The fixed inner length of a drone's arm runs from the hub to a folding joint. All radii are from the hub's centre.

It is held by two rings at 130 and 159 mm, each 6 mm thick, and by a socket from 166 to 233 mm. At the outer end a clamped sleeve covers it from 355 mm and stops it at 418 mm. All bores are 40.1 mm. M3 screws key it from above at 130 and 159 and from below at 159. In the sleeve, 3 mm pin holes cross it horizontally at 368.5 and 405.5 mm. Nothing may reach inside radius 105.

The rotor lifts with 256 N at radius 944. Motor leads needing a 20 mm passage run through it. It is used outdoors, and we need 600 a year.

Bending where the stub leaves its socket decides the wall: 256 × (0.944 − 0.233) = 182 N m. A 40 x 0.9 mm tube has a section modulus of 1,057 mm³ and sees 172 MPa. 7075-T6 yields near 500. The squeeze of the clamps comes on top, and the two together are to be tested. The bore is 38.2 mm, but a pin across it leaves 17.6 mm above and below, so the leads must part there.

The stub is 294 mm long, from radius 124 to the sleeve's stop, so its inner end stands 3 mm proud of the first ring. It is sawn from stock tube, drilled in a jig and anodised.

The key holes are 3.4 mm and go through top and bottom, 6 and 35 mm from the inner end. They lie inboard of the socket, where the bending has mostly been handed over. The 3 mm pin holes go through the sides, close to the neutral axis for lift.

CAD program (OpenSCAD, mm):

```openscad
// Arm stub, along x from its inner end, which lies at radius 124; z is up.

$fn = 96;

M3_CLEAR = 3.4;
ARM_D = 40;  // outside diameter and wall
ARM_WALL = 0.9;
SIDE_HOLE_D = 3;
RING_R = [130, 159];
STUB_START = 124;
JOINT_R = 433;
INNER_SEAT = 15;
INNER_WINDOW_X = -46;
SIDE_HOLE_PITCH = 37;
STUB_L = JOINT_R - INNER_SEAT - STUB_START;
INNER_HOLES = [INNER_WINDOW_X - SIDE_HOLE_PITCH / 2, INNER_WINDOW_X + SIDE_HOLE_PITCH / 2];

// Holes along y through (x, z) points, to subtract.
module cross_holes(points, d, length = 200) {
    for (p = points)
        translate([p[0], 0, p[1]])
            rotate([90, 0, 0])
                cylinder(d = d, h = length, center = true);
}

// A length of tube along x.
module tube(d, wall, length) {
    rotate([90, 0, 90])
        linear_extrude(length)
            difference() {
                circle(d = d);
                circle(r = d / 2 - wall);
            }
}

STUB_KEYS = [for (r = RING_R) r - STUB_START];
STUB_HOLES = [for (x = INNER_HOLES) JOINT_R + x - STUB_START];

difference() {
    tube(ARM_D, ARM_WALL, STUB_L);
    cross_holes([for (x = STUB_HOLES) [x, 0]], SIDE_HOLE_D);
    for (x = STUB_KEYS)
        translate([x, 0, 0])
            cylinder(d = M3_CLEAR, h = 2 * ARM_D, center = true);
}
```
